On top of a cleaning robot a domed laser scanner, 76 mm in diameter, stands in a round well, and litter and water would collect in the gap around it. This part covers the gap. Take the turret's flat top as datum: there the well is 81.3 mm wide, it narrows slightly downward, and its floor is 12 mm below. The turret is 104 mm across with a rounded rim. The scanner looks out all round above the turret, so the part must stay low. It is wiped with detergent and sees no load beyond a hand. One goes on each of 2,000 robots a year.

A low flange with a short spigot does the job. The spigot is 81 mm across at the top and reaches 5 mm into the well, with 0.15 to 0.2 mm of play a side, so it centres the ring before the glue sets.

The bore is 76.6 mm at the top, which leaves only 0.3 mm round the scanner. It widens a little downward, so the core draws out.

The flange is 100 mm across and lies on the turret's top. It is 2.8 mm thick, which keeps it low beside the dome, and its outer edge is rounded by 1.6 mm for the cleaning cloth. I mould it in yellow ABS, so the colour needs no paint. The mould parts on the flange.

The part in CadQuery (millimetres):

```python
"""Lidar ring."""

import cadquery as cq

LIDAR_R = 38
RING_R = 50
EDGE_R = 1.6
TOP = 2.8

guard = (
    cq.Workplane("XZ")
    .moveTo(LIDAR_R + 0.5, -5)
    .lineTo(LIDAR_R + 2.4, -5)
    .lineTo(LIDAR_R + 2.5, 0)
    .lineTo(RING_R, 0)
    .lineTo(RING_R, TOP - EDGE_R)
    .tangentArcPoint((RING_R - EDGE_R, TOP), relative=False)
    .lineTo(LIDAR_R + 0.3, TOP)
    .close()
    .revolve(360, (0, 0, 0), (0, 1, 0))
)

result = guard
```
